Requirements for the part that closes the front of a small air cylinder and guides its rod. Datum: the floor of its seat in the housing, y = 0, cylinder toward +y.

- Seat: 11 H7 in aluminium, 2.5 deep, opening into a 16 mm bore. The floor is cut by a pocket 8 high, so only strips above and below it remain.
- A wedge in that pocket comes back to y −0.3; nothing may stand forward of the floor.
- Rod: 5.97, hard chromed, sliding 11 mm at 150 mm/s with some side load.
- The piston's urethane washer, 11 outside and 7 inside, lands at y 3.2 with 100 N.
- Air at 5 bar on the cylinder side must leak neither along the rod nor round the outside.
- 5 million cycles on grease; 1,000 a year.

One small ring has to be bearing, seal carrier and end stop, so I make it of phosphor bronze, which can carry the chromed rod directly. Seat, bore and groove are turned in one chucking, which keeps them true to each other.

The outside is 11.03, a press fit in the seat, with sealant against leakage. No clip is needed: air pushes the cover onto its floor with 0.5 x π/4 x (11² − 6²) = 33 N, and the piston lands in the same direction.

It is 3.2 long, so it stands 0.7 into the cylinder and meets the washer.

The bore is 6.0, with 0.03 of play on the rod. A groove of 7.65 x 1.3 in the middle takes a 6 x 1 O-ring. The radial room is 0.84, a squeeze of 16%, which seals with little drag. About 0.95 of bronze on each side of the groove guides the rod, less a 0.3 chamfer at the front.

The model, in build123d:

```python
"""Rod cover. Its wedge side is on z = 0."""

import math
from collections import namedtuple
from build123d import *

EDGE = 0.3  # chamfer at the front of the bore, where the rod enters
BREAK = 0.2  # chamfer on the outer front edge, which enters the seat first
ROD_BORE = 6
COVER_D, COVER_L = 11.03, 3.2  # pressed in with sealant
Ring = namedtuple("Ring", "bore cord groove width")  # an O-ring, and the diameter and width of its groove
ROD_RING = Ring(6, 1, 7.65, 1.3)
ROD_RING_AT = (COVER_L - ROD_RING.width) / 2


def outline(corners, plane=Plane.XY):
    """A sketch through corners (x, y) or (x, y, radius)."""
    with BuildSketch(plane) as sketch:
        with BuildLine():
            ring = [Vector(*c[:2]) for c in corners]
            ends = []
            for k, corner in enumerate(corners):
                radius = corner[2] if len(corner) > 2 else 0
                back, on = (ring[k - 1] - ring[k]).normalized(), (ring[(k + 1) % len(ring)] - ring[k]).normalized()
                cut = radius / math.tan(math.radians(back.get_angle(on)) / 2) if radius else 0
                ends.append((ring[k] + back * cut, ring[k] + on * cut))
                if radius:
                    TangentArc(*ends[k], tangent=-back)
            for (_, start), (end, _) in zip(ends, ends[1:] + ends[:1]):
                if (end - start).length > 1e-6:
                    Line(start, end)
        make_face()
    return sketch.sketch


def groove(ring, at, r):
    """Four corners (r, z) of an O-ring's groove in a face of radius r."""
    return [(r, at), (ring.groove / 2, at), (ring.groove / 2, at + ring.width), (r, at + ring.width)]


r, bore = COVER_D / 2, ROD_BORE / 2
with BuildPart() as cover:
    revolve(outline([
        (bore + EDGE, 0), (r - BREAK, 0), (r, BREAK), (r, COVER_L), (bore, COVER_L),
        *reversed(groove(ROD_RING, ROD_RING_AT, bore)), (bore, EDGE)], Plane.XZ), Axis.Z)

result = cover.part
```
